Part: the contact that joins one solid, unstripped wire to a circuit board when a punch-down tool drives the wire onto it. Heights are from the board's top, in mm.

- Conductors 0.40 to 0.64 across, cores up to 1.6; the wire crosses the contact square to its width and comes to rest with its underside at height 9.
- Plastic block around it, open at the top, height 14.5. Pocket 4.4 x 1.0, floor at 1.6. Through the floor, a slot 0.9 x 0.35 with a 0.3 lead-in at its top.
- Board below: 1.6 thick, hole 1.1, wave soldered. The contact is pushed into the block first and must stay in it unaided until then; once soldered, it holds the block on the board.
- 0.5 A, dry rooms, a joint that stays tight for years.
- 3,840,000 a year.

At nearly four million a year this should be a flat stamping with no bends: phosphor bronze, 0.35 mm thick, tinned for the solder and the wire joint.

A slit 0.28 mm wide, 0.8 of the thickness and about as narrow as a punch lasts, cuts the insulation and grips even the 0.40 mm conductor. Its mouth opens to 1.4 mm to guide the wire in. The slit runs down to height 3.4, so about 6 mm of tine springs below the wire. A 0.64 mm conductor would push each tine out by 0.18 mm if the copper didn't flatten. The blade tapers from 4.2 to 2.2 mm, which spreads the bending along the tines. I estimate 6 N on the thinnest wire, to be tested.

The tail is 0.8 mm wide and pointed. Barbs 1.1 mm across bite 0.1 mm a side into the block's slot, and the tail ends 1.4 mm below the board for soldering.

The part in CadQuery (millimetres):

```python
"""IDC blade."""

import cadquery as cq

LEAD_L = 3
BITE = 0.1
BLOCK_FLOOR = 1.6
BLADE_W, BLADE_TIP_W, BLADE_T, BLADE_TOP, BLADE_TAIL = 4.2, 2.2, 0.35, 12.5, 0.8
TAIL_SLOT, BLADE_BARB_Z = 0.9, (0.3, 1.1)
SLIT_W, SLIT_Z, SLIT_MOUTH, SLIT_LEAD = 0.28, 3.4, 1.4, 1.3  # each tapered tine springs 0.16 at the wire, with 20 N


def symmetric_plate(side):
    """A plate of the blade's thickness, with the given right side and its mirror image as outline."""
    points = side + [(-x, z) for x, z in reversed(side)]
    return cq.Workplane("XZ").polyline(points).close().extrude(BLADE_T / 2, both=True)


def barbed_tail(w, slot, z0, z1, top):
    """A pointed solder tail, with a pair of barbs from z0 to z1 that are pressed down into a slot."""
    crest, land = slot / 2 + BITE, (z0 + z1) / 2
    side = [(w / 4, -LEAD_L), (w / 2, w - LEAD_L), (w / 2, z0), (crest, land), (crest, z1), (w / 2, z1), (w / 2, top)]
    return symmetric_plate(side)


side = [(BLADE_W / 2, BLOCK_FLOOR), (BLADE_W / 2, SLIT_Z), (BLADE_TIP_W / 2, BLADE_TOP)]

# the slit cuts the insulation and grips the conductor
slit = (
    cq.Workplane("XZ", origin=(0, 0, BLADE_TOP))
    .slot2D(2 * (BLADE_TOP - SLIT_Z), SLIT_W, 90)
    .extrude(BLADE_T, both=True)
)
mouth = (
    cq.Workplane("XZ", origin=(0, 0, BLADE_TOP))
    .polyline([(-SLIT_MOUTH / 2, 0), (0, -SLIT_LEAD), (SLIT_MOUTH / 2, 0)])
    .close()
    .extrude(BLADE_T, both=True)
)

blade = (
    symmetric_plate(side)
    .edges("|Y")
    .fillet(BLADE_T / 2)
    .union(barbed_tail(BLADE_TAIL, TAIL_SLOT, *BLADE_BARB_Z, BLOCK_FLOOR))
    .cut(slit)
    .cut(mouth)
)

result = blade
```
